- Holds seven push-on tabs in a row on a circuit board, before and after soldering. Datum: centre of its foot on the board.
- Tabs: 5 mm pitch, 0.8 mm thick, standing across the row. Each has a 7.6 mm shoulder that must rest 6.4 mm above the board. Below it a 6 mm shank runs 4 mm down, with barbs 6.4 mm wide at 1.4 to 2.2 mm; then it narrows to a solder tail.
- Connectors are pushed on and pulled off by hand, with about 20 N a tab.
- The board's edge lies 5.9 mm in front of the datum.
- After wave soldering, resin rises 3 mm over the board and must cover the pads inside.
- Damp, vibration, air up to 55 °C.
- Quantity: 20,000 a year.

Fourteen barbs cut into this piece, so I choose unfilled PA6, which yields round a barb where a brittle plastic might crack. It is flame retardant and injection moulded.

The body is 35 x 10 x 6.4 mm, hollow from below, with 1.4 mm walls and a 2.4 mm deck. That depth takes the whole of each barb. Slots of 0.85 x 6.1 mm leave the tab 0.05 mm of play in thickness and give each barb 0.15 mm of bite. The 7.6 mm shoulder overhangs the slot at both ends, so pushing a connector on loads the deck and not the solder.

Six pockets, 1.2 mm deep, thin the deck between the slots to about the thickness of the walls. Three windows, 4 x 2 mm, pass through both long sides at the foot and let resin in. One degree of draft frees the mould.

The model, in CadQuery:

```python
"""Selector base."""

import cadquery as cq

DRAFT = 0.5
BASE_WALL = 1.4  # wall of the small mouldings
SLOT_PLAY = 0.1
WINDOW_W, WINDOW_H = 4, 2  # in the feet of the mouldings; resin flows in and covers the pads
TABS = 7
TAB_PITCH = 5
SELECTOR_L, SELECTOR_W, SELECTOR_H, SELECTOR_DECK = 35, 10, 6.4, 2.4
SELECTOR_POCKET = (2, 6.6, 1.2)
TAB_SLOT = 0.85
TAB_SHANK = (6, 4)


def windows(length, count, pitch, turn=0):
    """A row of passages along x through the foot of a moulding."""
    return (
        cq.Workplane("XY")
        .rarray(1, pitch, 1, count)
        .rect(length + 1, WINDOW_W)
        .extrude(WINDOW_H, taper=5)
        .rotate((0, 0, 0), (0, 0, 1), turn)
    )


SELECTOR_WINDOWS = windows(SELECTOR_W, 3, 2 * TAB_PITCH, turn=90)


def hollow_base(length, width, height, deck):
    """A small moulding, cored from below."""
    outline = cq.Sketch().rect(length, width).vertices().fillet(0.6)
    core_outline = (
        cq.Sketch()
        .rect(length - 2 * BASE_WALL, width - 2 * BASE_WALL)
        .vertices()
        .fillet(0.5)
    )
    core = (
        cq.Workplane("XY")
        .placeSketch(core_outline)
        .extrude(height - deck, taper=2 * DRAFT)
        .faces(">Z")
        .edges()
        .fillet(0.35)
    )
    return (
        cq.Workplane("XY")
        .placeSketch(outline)
        .extrude(height, taper=2 * DRAFT)
        .cut(core)
    )


base = (
    hollow_base(SELECTOR_L, SELECTOR_W, SELECTOR_H, SELECTOR_DECK)
    .cut(SELECTOR_WINDOWS)
    .workplane(offset=SELECTOR_H, origin=(0, 0, 0))
)

slots = (
    cq.Workplane("XY", origin=(0, 0, SELECTOR_H))
    .rarray(TAB_PITCH, 1, TABS, 1)
    .rect(TAB_SLOT, TAB_SHANK[0] + SLOT_PLAY)
    .extrude(-SELECTOR_DECK)
)
pockets = (
    cq.Workplane("XY", origin=(0, 0, SELECTOR_H))
    .rarray(TAB_PITCH, 1, TABS - 1, 1)
    .rect(SELECTOR_POCKET[0], SELECTOR_POCKET[1])
    .extrude(-SELECTOR_POCKET[2])
)

result = (
    hollow_base(SELECTOR_L, SELECTOR_W, SELECTOR_H, SELECTOR_DECK)
    .cut(SELECTOR_WINDOWS)
    .cut(slots)
    .cut(pockets)
)
```
